The code disc of a motor's optical encoder needs a carrier on the shaft's rear end. Positions are from the shaft's end face, forward being towards the motor.

- Shaft end: 7.99 mm for a length of 4.5, up to a shoulder, with an M3 thread in its face. A shim of 4 × 7 mm, nominally 0.5 thick, lies on that face to set the height.
- Glass disc: 26 mm across, 1 mm thick, bore 11.8. Its front lies level with the shaft's end. It is shifted sideways by up to 0.1 mm until it runs true, then glued.
- Housing round it: bore 13 from 4 to 2.2 mm forward, then a recess 20.4 across.
- The M3 screw's washer is 6 mm across; a board with an 8 mm hole starts 3.3 mm behind the shaft's end.
- 6,000 rpm; no set angle to the shaft.
- 50,000 a year.

What matters is that the disc sits square and stays put, so the bore and both disc seats are turned from bar. Stainless 303 cuts freely and needs no plating, which would upset the fits.

The sleeve is 11.6 mm outside and turns 0.7 mm clear of the 13 mm housing bore. Its 8 H7 bore is 4.5 mm deep: 4 mm over the shaft and 0.5 for the shim. A floor of 1.5 mm takes the M3 screw. As no angle is asked for and the disc weighs next to nothing, the screw's clamping is enough, without a key.

A flange of 18 mm, 1 mm thick, carries the glass and gives the glue its area; it clears the recess floor by 1.2 mm. Behind it the 11.6 mm nose leaves 0.1 mm all round inside the disc, just the room needed to centre it. The hub ends 2 mm behind the shaft's end, short of the board.

The part in CadQuery (millimetres):

```python
"""Encoder hub. z = 0 is its front edge, 4 mm forward of the shaft's end, and z runs to the rear.

SHAFT_REAR, HUB_FRONT and DISC_AT are counted from the motor's mounting face.
"""

import cadquery as cq

SHAFT_REAR = 65.5
M3_HOLE = 3.4
HUB_BORE = 8
HUB_FRONT, HUB_D, HUB_FLOOR, HUB_FLANGE_D, HUB_FLANGE_T = 61.5, 11.6, 1.5, 18, 1
SHIM = (4, 7, 0.5)  # under the hub; chosen from 0.1 to 0.9 by gauging the shaft's end from the housing, it sets the gap between the disc and the optical sensor behind it to 1.4 +-0.2
DISC_AT = 65.5
HUB_DEPTH, HUB_SEAT = SHAFT_REAR + SHIM[2] - HUB_FRONT, DISC_AT - HUB_FRONT
HUB_L = HUB_DEPTH + HUB_FLOOR
HUB_SLEEVE = [(HUB_D / 2 - 0.3, 0), (HUB_D / 2, 0.3), (HUB_D / 2, HUB_SEAT - HUB_FLANGE_T), (HUB_FLANGE_D / 2, HUB_SEAT - HUB_FLANGE_T), (HUB_FLANGE_D / 2, HUB_SEAT)]
HUB_NOSE = [(HUB_D / 2 - 0.3, HUB_L), (HUB_D / 2, HUB_L - 0.3), (HUB_D / 2, HUB_SEAT), (HUB_FLANGE_D / 2, HUB_SEAT)]
HUB_INSIDE = [(HUB_BORE / 2 + 0.3, 0), (HUB_BORE / 2, 0.3), (HUB_BORE / 2, HUB_DEPTH), (M3_HOLE / 2, HUB_DEPTH)]

hub = (
    cq.Workplane("XZ")
    .polyline([*HUB_SLEEVE, *HUB_NOSE[-2::-1], (M3_HOLE / 2, HUB_L), *HUB_INSIDE[::-1]])
    .close()
    .revolve(360, (0, 0, 0), (0, 1, 0))
)

result = hub
```
